Large foam floats with a thin glass-fibre skin are bolted down onto an aluminium frame. Between skin and frame we want something soft at every bolt, so that small errors in the hand-finished skin do not crack it and nothing rattles.

At each bolt a rigid spacer tube, 22 mm outside, stands 15 mm above the frame. It stops the float at that height when the bolt is tight. The narrowest beam beneath is 100 mm wide. The skin above is flat, with a 50 mm metal insert round the bolt.

In a rough lift one place may carry 2.5 kN. Expect sea water, sun and some oil. Thirty-six a year.

The tube fixes the height at 15 mm, so softness has to come from a pad that starts thicker. At 17 mm free it is squeezed by 2 mm, about 12 %. It stays tight and can follow a skin that is a little out of true.

A diameter of 90 mm nearly fills the 100 mm beam and reaches 20 mm beyond the metal insert all round, so the skin is held as well as the insert. The area is π/4 × (90² − 22.5²) = 5960 mm², and 2.5 kN gives only 0.4 MPa.

The hole is 22.5 mm and slips over the 22 mm tube, which keeps the pad in place during assembly.

NBR stands oil and sea water; sun would age it, but reaches only its rim. The plain disc is cut from sheet by water jet, so 36 a year need no mould. A laser would char rubber this thick.

The model, in CadQuery:

```python
"""Float pad."""

import cadquery as cq

SLEEVE_D = 22
PAD_D = 90
PAD_FREE = 17

result = (
    cq.Workplane("XY")
    .circle(PAD_D / 2)
    .circle((SLEEVE_D + 0.5) / 2)
    .extrude(PAD_FREE)
)
```
